- Holds the sacrificial post that ends a robot's swing. After a crash, block and bent post are taken out from inside the hollow base, and a new post is fitted on the bench.
- Datum: centre of a slot in the deck, at the height of two machined pads on the deck's underside; x points to the swing axis, y along the blow, z up.
- Slot: 28 mm wide, 72 mm long in y, round ends, open at the top. It begins at z = 2, in the deck's cast underside.
- Threads in the deck: two M10, 20 mm deep, at x = 30, y = ±24, each in the middle of a pad 21.5 mm across.
- Post: 20.03 mm diameter, 68 mm long, top at z = 56. It needs at least 35 mm free to bend.
- Load: 23 kN along +y or −y, at z = 48.
- Way out: down, then through a window 160 × 110 mm.
- Indoors, near grease; 400 a year.

The blow should not hang on screws in shear. A tongue of 27.9 × 71.9 mm fills the slot. It stands 18 mm over the flange, of which 2 mm lie below the slot and 0.8 mm are chamfer, so its round end passes the force to the deck at about 23,000/(28 × 15.2) = 54 MPa.

The post still tips the block, by 23 kN × 38.4 mm = 880 N·m, about the outer edge of one pad. The far screw holds that on a 59 mm lever with 15 kN, under half of what an M10 of class 8.8 bears. The flange beneath the deck is 18 mm thick and takes both screws from below.

The post is pressed 30 mm deep, which leaves 38 mm free to bend. An 11 mm hole in the seat's floor lets a punch drive the old post out.

Milled C45 bar suits a solid block with one stepped outline and holes along one direction. The tongue's upper rim is chamfered by 0.8 mm to find the slot from below.

The part in FreeCAD (millimetres):

```python
"""Stop block. Its tongue fills the slot (TROUGH) and takes the blow. A bent post is driven out of it on the bench.
Heights count from the floor under the robot: the brief's z = 0 is z = 152 here."""

import math
import FreeCAD as App
import Part
from FreeCAD import Vector

LEAD = 0.8  # lead-in chamfer of seats and spigots
CLEAR = {3: 3.4, 4: 4.5, 5: 5.5, 6: 6.6, 8: 9, 10: 11}


def polar(r, angle, x=0, y=0):
    return x + r * math.cos(math.radians(angle)), y + r * math.sin(math.radians(angle))


def grown(arcs, by):
    return [(u, v, r + by) for u, v, r in arcs]


def tangents(arcs):
    """For each arc (centre u, v, radius; negative in a hollow corner) of an anticlockwise outline: its start, middle and end."""
    normals = [math.atan2(b[1] - a[1], b[0] - a[0]) - math.acos((a[2] - b[2]) / math.dist(a[:2], b[:2])) for a, b in zip(arcs, arcs[1:] + arcs[:1])]
    spans = []
    for (u, v, r), before, after in zip(arcs, normals[-1:] + normals, normals):
        sweep = (after - before) % math.tau if r > 0 else -((before - after) % math.tau)
        spans.append([polar(r, math.degrees(before + sweep * t), u, v) for t in (0, 0.5, 1)])
    return spans


def outline(arcs, z):
    """The closed wire of these arcs and the straight lines that touch them."""
    spans = [[Vector(x, y, z) for x, y in span] for span in tangents(arcs)]
    edges = []
    for a, b in zip(spans, spans[1:] + spans[:1]):
        edges += [Part.Arc(*a).toShape(), Part.LineSegment(a[2], b[0]).toShape()]
    return Part.Wire(edges)


def prism(arcs, a, b):
    """The outline carried from height a to height b."""
    return Part.Face(outline(arcs, a)).extrude(Vector(0, 0, b - a))


POST_D = 20
POST_FOOT = 140
POST_ROOT = 170
TROUGH, BLOCK_BOLTS, BLOCK_SEAT = [(0, 22, 14), (0, -22, 14)], [(30, 24), (30, -24)], 152
BLOCK_SOLE, BLOCK_FLANGE, BLOCK_TONGUE = 134, [(0, 22, 14), (0, -22, 14), (31, -26, 10), (31, 26, 10)], grown(TROUGH, -0.05)
SEAT_LEAD = 0.5

STOP_SEAT = [
    Part.makeCylinder(POST_D / 2, POST_ROOT - POST_FOOT, Vector(0, 0, POST_FOOT)),
    Part.makeCone(POST_D / 2, POST_D / 2 + SEAT_LEAD, SEAT_LEAD, Vector(0, 0, POST_ROOT - SEAT_LEAD)),
]
STOP_PUNCH_HOLE = Part.makeCylinder(CLEAR[10] / 2, POST_FOOT - BLOCK_SOLE, Vector(0, 0, BLOCK_SOLE))
BLOCK_HOLES = [Part.makeCylinder(CLEAR[10] / 2, BLOCK_SEAT - BLOCK_SOLE, Vector(x, y, BLOCK_SOLE)) for x, y in BLOCK_BOLTS]

block = prism(BLOCK_FLANGE, BLOCK_SOLE, BLOCK_SEAT).fuse(prism(BLOCK_TONGUE, BLOCK_SEAT, POST_ROOT)).removeSplitter()
top_edges = [e for e in block.Edges if e.BoundBox.ZMin > POST_ROOT - 0.01]
block = block.makeChamfer(LEAD, top_edges)
for tool in [*STOP_SEAT, STOP_PUNCH_HOLE, *BLOCK_HOLES]:
    block = block.cut(tool)

result = block.removeSplitter()
Part.show(result)
```
